An operator's console stands on a post beside a machine, and this arm holds the post out from the machine's end wall. The datum is the outer face of a flange plate on that wall, 120 x 140 mm, with a 30 mm cable hole in its middle. The arm runs level from there, centred on the hole.

The post is 60 mm square tube. Its axis is 370 mm out, and it rises from the arm's end to a screen whose top is 1349 mm above the arm's axis. Two 7 mm cables go from the hole up into the post and must be hidden.

The console weighs 25 kg, and people lean on its tray with 300 N, up to 390 mm beyond the post's axis. The screen should not visibly sway. 150 a year.

The cables have to turn a corner unseen, so arm and post are joined as two tubes with a 45° mitre. That calls for the post's own outline: 60 mm square tube, here with a 3 mm wall, in S235. It is sawn square at the flange and mitred at the other end, 400 mm long underneath and 340 mm on top, and welded at both. The 54 mm inside leaves plenty of room for the cables.

At the flange the moment is 245 N x 370 + 300 N x 760 = 319 N m. With a section modulus of 11,900 mm³ the stress is 27 MPa.

Sway matters more. The arm's end tilts by about 0.001 rad under that load, which moves the top of the screen by about 1.4 mm. The post, the flange and the wall will add to that.

The model, in CadQuery:

```python
"""Console arm.

The origin is where its axis crosses the post's. z is up, and the outer face of the flange lies at y = -370.
"""

import cadquery as cq

BED_HALF = 1100
POST_Y = 1480
POST_TUBE = 60
POST_WALL = 3
ARM_FLANGE = (120, 140, 10)
ARM_LENGTH = POST_Y - BED_HALF - ARM_FLANGE[2]


def rounded_bar(width, height, radius, length):
    return (
        cq.Workplane("XZ")
        .rect(width, height)
        .extrude(length / 2, both=True)
        .edges("|Y")
        .fillet(radius)
    )


def box_tube(width, height, wall, length):
    outer = rounded_bar(width, height, 1.5 * wall, length)
    inner = rounded_bar(width - 2 * wall, height - 2 * wall, 0.5 * wall, length)
    return outer.cut(inner)


MITRE = (
    cq.Workplane("YZ")
    .polyline(
        [
            (-2 * ARM_LENGTH, 2 * ARM_LENGTH),
            (2 * ARM_LENGTH, -2 * ARM_LENGTH),
            (2 * ARM_LENGTH, 2 * ARM_LENGTH),
        ]
    )
    .close()
    .extrude(POST_TUBE, both=True)
)

arm = box_tube(POST_TUBE, POST_TUBE, POST_WALL, 2 * ARM_LENGTH).cut(MITRE)

result = arm
```
